A glass pane of 2.7 kg lies in a rebate all round a cabinet door. Something has to keep it there from behind, along the two short sides. That is four pieces per cabinet, 20,000 a year.

Datum: the middle of the rebate's outer wall, on the glass. The rebate is 8 mm wide from that wall to the sight edge, and 5 mm is left between the glass and the door's rear face. Along the short side it is 253.5 mm long between the long sides' walls. Pieces of the same section run along those and meet yours in the corners.

The rear is in view when the door is open, and nothing may stand proud of it or show through the glass past the sight edge. No metal may touch the glass. When the door lies on its back, the pane's full 27 N may press on one piece. The rooms are dry.

With no metal allowed near the glass, I glue in a strip of wood. It is pine, ripped to 8 x 5 mm and painted. That fills the rebate exactly: flush with the door's rear face, and level with the sight edge, so nothing shows from the front.

The glue holds on the 5 mm side against the rebate's wall. Even if the whole 27 N came on this one strip, it would spread over about 252 x 5 mm, or 0.02 N/mm².

Both ends are mitred at 45 degrees, so that the four strips make a neat frame when the door is open and no end grain shows. The long edge, against the wall, is 252.5 mm and the short one 236.5 mm. That is 1 mm less than the rebate's length, so the strip drops in after painting without being pressed against the pane or its neighbours.

CAD program (FreeCAD, mm):

```python
"""Short retainer."""

import FreeCAD as App
import Part
from FreeCAD import Vector

WIDTH = 838
OVERHANG = 13  # of floor and top, at the front and both ends
SLACK = 1
STILE_W = 60
BODY_W = WIDTH - 2 * OVERHANG
OPEN_W = BODY_W - 2 * STILE_W
GAP = 3
DOOR_T = 18
FRAME_W = 52
BAR_T = 9
REBATE = 8
GLASS_T = 3
BED_T = 1
DOOR_W = (OPEN_W - 3 * GAP) / 2
SIGHT_W = DOOR_W - 2 * FRAME_W
RETAINER_T = DOOR_T - BAR_T - BED_T - GLASS_T

sight = SIGHT_W
inner = (sight - SLACK) / 2
outer = inner + REBATE

# A strip along x that faces -y, mitred at both ends
outline = Part.makePolygon([
    Vector(-outer, 0, 0),
    Vector(outer, 0, 0),
    Vector(inner, REBATE, 0),
    Vector(-inner, REBATE, 0),
    Vector(-outer, 0, 0),
])
result = Part.Face(outline).extrude(Vector(0, 0, RETAINER_T))
Part.show(result)
```
